Please design the housing for the operator's panel on a laboratory machine's front. It is seen and touched all day, and wiped with cleaning agents.

It covers a flat back plate of 386 x 392 mm with 14 mm corners. Four mounting blocks, bonded inside your side walls, bear on that plate and carry the housing. Nothing may stand more than 80 mm off the plate.

Three things show in the face, from top to bottom. A touch panel shows 344 x 215 mm; its flange lies 3.3 mm behind the front of the glass and reaches 8 mm further on every side. Its computer is 200 mm wide and 30 mm deep behind the face, and reaches from 35 mm above the panel's middle to 95 mm below it; the supply and data plugs go in at its right side. A push button needs a 22.3 mm hole, has a 25 mm bezel and is 30 mm deep plus its leads. A status light is 250 x 7 mm with round ends. The user stands or sits in front and looks slightly down. We build 100 a year.

One hundred housings of this size don't repay an injection mould, so I vacuum-form ABS over a wedge-shaped tool and rout the openings. ABS also takes solvent cement for the blocks.

The face leans back by 5.4° toward the user's eyes. The housing is 51.5 mm deep at its middle, about 33 mm at the top and 70 mm at the bottom, inside the 80 mm limit. At the computer the housing is more than 47 mm deep, which leaves 17 mm behind it, and the plugs have more than 80 mm beside it. The button sits low, where the wedge is about 64 mm deep.

The side walls have 3° of draft, so the part leaves the tool. The wall is drawn 3.3 mm thick, and the face's edge has a 7 mm radius that the hot sheet can follow. The formed skin has about 1.5 times the area of its footprint: the face about once, the side walls half as much, and these come out thinner than the face. With 3.3 mm at the face and 2.4 mm on average in the side walls, it takes 3.3 + 0.5 x 2.4 = 4.5 mm sheet; 5 mm sheet would leave the face about 3.8 mm thick and the glass sunk by 0.5 mm. The order must ask for 3.3 mm at the face, where the glass lies flush, and at least 2 mm in the side walls; the first forming is measured before the others are made.

The openings give the panel 0.6 mm and the light 0.2 mm of play in all. The hole centres the button, and a routed seat lets its bezel 0.5 mm into the face. The rim ends 0.3 mm short of the back plate, so the blocks bear and not the thin edge.

The model, in CadQuery:

```python
"""Console, drawn lying on its back: the back plate's front is z = 0, the face looks up, and y runs toward the top edge."""

import cadquery as cq

BUTTON_HOLE = 22.3
CONSOLE_W, CONSOLE_H, CONSOLE_R, CONSOLE_EDGE = 386, 392, 14, 7
CONSOLE_MID, CONSOLE_TILT = 51.5, 5.4  # depth at the middle; the face leans back
CONSOLE_T = 3.3
CONSOLE_SEAM = 0.3
CONSOLE_DRAFT = 3
SCREEN_W, SCREEN_H, SCREEN_Y = 344, 215, 4
BUTTON_Y, LIGHT_Y, LIGHT_W, LIGHT_H = -133, -166, 250, 7
BUTTON_SEAT_D, BUTTON_SEAT = 25.4, 0.5  # a routed seat under the bezel
CONSOLE_FACE = cq.Plane(cq.Location((0, 0, CONSOLE_MID), (-CONSOLE_TILT, 0, 0)))


def rounded_rect(width, height, radius):
    """A rectangle with round corners."""
    return cq.Sketch().rect(width, height).vertices().fillet(radius)


def console_body(inset):
    """The console's wedge, so much smaller all round than its outside."""
    above_face = (
        cq.Workplane(CONSOLE_FACE)
        .workplane(offset=-inset)
        .rect(2 * CONSOLE_W, 2 * CONSOLE_H)
        .extrude(3 * CONSOLE_MID)
    )
    return (
        cq.Workplane("XY")
        .placeSketch(rounded_rect(CONSOLE_W - 2 * inset, CONSOLE_H - 2 * inset, CONSOLE_R - inset))
        .extrude(2 * CONSOLE_MID, taper=CONSOLE_DRAFT)
        .cut(above_face)
        .faces(">Z")
        .edges()
        .fillet(CONSOLE_EDGE - inset)
    )


below_seam = (
    cq.Workplane("XY")
    .workplane(offset=CONSOLE_SEAM)
    .rect(2 * CONSOLE_W, 2 * CONSOLE_H)
    .extrude(-10)
)
screen = (
    cq.Workplane(CONSOLE_FACE)
    .center(0, SCREEN_Y)
    .placeSketch(rounded_rect(SCREEN_W + 0.6, SCREEN_H + 0.6, 2.3))
    .extrude(-CONSOLE_T - 1)
)
button = (
    cq.Workplane(CONSOLE_FACE)
    .center(0, BUTTON_Y)
    .circle(BUTTON_HOLE / 2)
    .extrude(-CONSOLE_T - 1)
)
light = (
    cq.Workplane(CONSOLE_FACE)
    .center(0, LIGHT_Y)
    .slot2D(LIGHT_W + 0.2, LIGHT_H + 0.2)
    .extrude(-CONSOLE_T - 1)
)
button_seat = (
    cq.Workplane(CONSOLE_FACE)
    .center(0, BUTTON_Y)
    .circle(BUTTON_SEAT_D / 2)
    .extrude(-BUTTON_SEAT)
)

console = (
    console_body(0)
    .cut(console_body(CONSOLE_T))
    .cut(below_seam)
    .cut(screen)
    .cut(button)
    .cut(light)
    .cut(button_seat)
)

result = console
```
